The top of a 27 kV cutout's fuse tube is shut by a screwed cap that keeps arc gas from leaving upward, passes 100 A continuously and serves as the latch of the fuse holder. Measured from the end face of the tube's neck (M22 x 1.5, 13 mm of thread), a 10 mm rod hangs below with an 8.05 mm knurled spigot reaching 7 mm up, and a sprung socket presses down with 96 N, and 9 N more for each millimetre that it is lifted, its round rim 19 mm wide and 8.5 mm above the face, with a rivet end on the axis 3.7 mm above the rim. Opening with a hook stick must take less than 200 N, a slam that carries the cap 5.7 mm past centre must be drawn back by the socket, and 20,000 caps a year will work outdoors in rain and ice.

Everything on this part but the two flats for a spanner is round about one axis, so it is turned from free-cutting brass bar, the flats are milled, and it is then silvered for the contact.

The cap must be screwed tight to carry 100 A and comes off for each new fuse link, which hangs from the rod. A cap that is round all over would give no grip, so this one has two flats for a 22 mm spanner, milled 21.8 mm apart from the crown down to 2 mm above the neck's end face. Each is 12 mm wide and at least 3.5 mm high, and they stay 1.4 mm outside the seat of the socket's rim.

The latch is a cone at 25 degrees to the horizontal. The socket's rim sits on it and the cone stands 3.3 mm inside. To start sliding out, the cap needs about 96 x tan 25° = 45 N sideways before friction. The climb of 3.3 mm raises the socket's force to at least 96 + 3.3 x 9 = 126 N, so the need grows to 126 x tan 25° = 59 N at the top of the cone, and the full pull is to be tested. The cone runs 7 mm inward from the rim, so after a slam of 5.7 mm the rim is still on the slope and pulls the cap back.

The crown ends in a 5 mm flat, 11.8 mm above the neck. A pointed cone would reach 12.9 mm and strike the rivet end at 12.2 mm.

The rod's bore is blind, 8 mm wide and 7.5 mm deep. That lets the rod's shoulder seat before the spigot bottoms, and leaves at least 3.2 mm of solid metal above it against the gas.

No tool can cut the skirt's thread full up to the floor, and the neck's end is bevelled by only 1 mm, so without an undercut the cap would jam before it seats. The undercut at the floor is 22.5 mm in diameter and 3 mm high, which leaves 8 mm of thread and a wall of 1.25 mm.

CAD program (build123d, mm):

```python
"""Cap."""

from math import radians, tan
from build123d import *

MID_Z, HALF_LENGTH = 225.5, 169.5  # height of the middle of the cutout's insulator, and from there up to the steel face that carries the socket
TOP_Z = MID_Z + HALF_LENGTH
COPPER_T = 1.5
CONTACT_Z = -25
LATCH_D = 10
LATCH_H = 4.5
FERRULE_Z = 310
BARREL_L = 34
NECK_L = 16
THREAD_D = 22
CAP_D, CAP_SKIRT, CAP_BODY, CAP_Z = 25, 11, 5.5, FERRULE_Z + BARREL_L + NECK_L
CROWN_D, CROWN_FOOT_D, CROWN_SLOPE = 5, 22, tan(radians(25))  # the socket's rim seats on this cone and centres it
CAP_H = TOP_Z + CONTACT_Z - COPPER_T - CAP_Z + (LATCH_D / 2 + LATCH_H - CROWN_D / 2) * CROWN_SLOPE
SPIGOT_D = 8
SPIGOT_L = 7
UNDERCUT_D, UNDERCUT_H = 22.5, 3  # the thread's tool runs out here
FLATS_W, FLATS_Z = 21.8, 2  # across the flats, for a 22 mm spanner, and their lower end
UP, DOWN = (Align.CENTER, Align.CENTER, Align.MIN), (Align.CENTER, Align.CENTER, Align.MAX)
CUT = Mode.SUBTRACT


def rounded_line(corners, close=False):
    radii = [c[2] if len(c) > 2 else 0 for c in map(tuple, corners)]
    with BuildLine(mode=Mode.PRIVATE) as line:
        FilletPolyline([tuple(c)[:2] for c in corners], radius=radii if close else radii[1:-1], close=close)
    return line.wire()


def outline(corners):
    face = Face(rounded_line(corners, close=True))
    return face if face.normal_at().Z > 0 else -face


def turned(corners):
    return Solid.revolve(Plane.XZ * outline(corners), 360, Axis.Z)


CAP_CROWN = [(CROWN_D / 2, CAP_H), (CROWN_FOOT_D / 2, CAP_H - (CROWN_FOOT_D - CROWN_D) / 2 * CROWN_SLOPE), (CAP_D / 2, CAP_BODY)]

with BuildPart() as cap:
    add(turned([(0, CAP_H), *CAP_CROWN, (CAP_D / 2, 0.5 - CAP_SKIRT), (CAP_D / 2 - 0.5, -CAP_SKIRT), (0, -CAP_SKIRT)]))
    Cylinder(THREAD_D / 2, CAP_SKIRT, align=DOWN, mode=CUT)
    Cylinder(UNDERCUT_D / 2, UNDERCUT_H, align=DOWN, mode=CUT)
    Cylinder(SPIGOT_D / 2, SPIGOT_L + 0.5, align=UP, mode=CUT)
    with Locations([(0, side * (FLATS_W + CAP_D) / 2, FLATS_Z) for side in (-1, 1)]):  # spanner flats
        Box(CAP_D, CAP_D, CAP_H, align=UP, mode=CUT)

result = cap.part
```
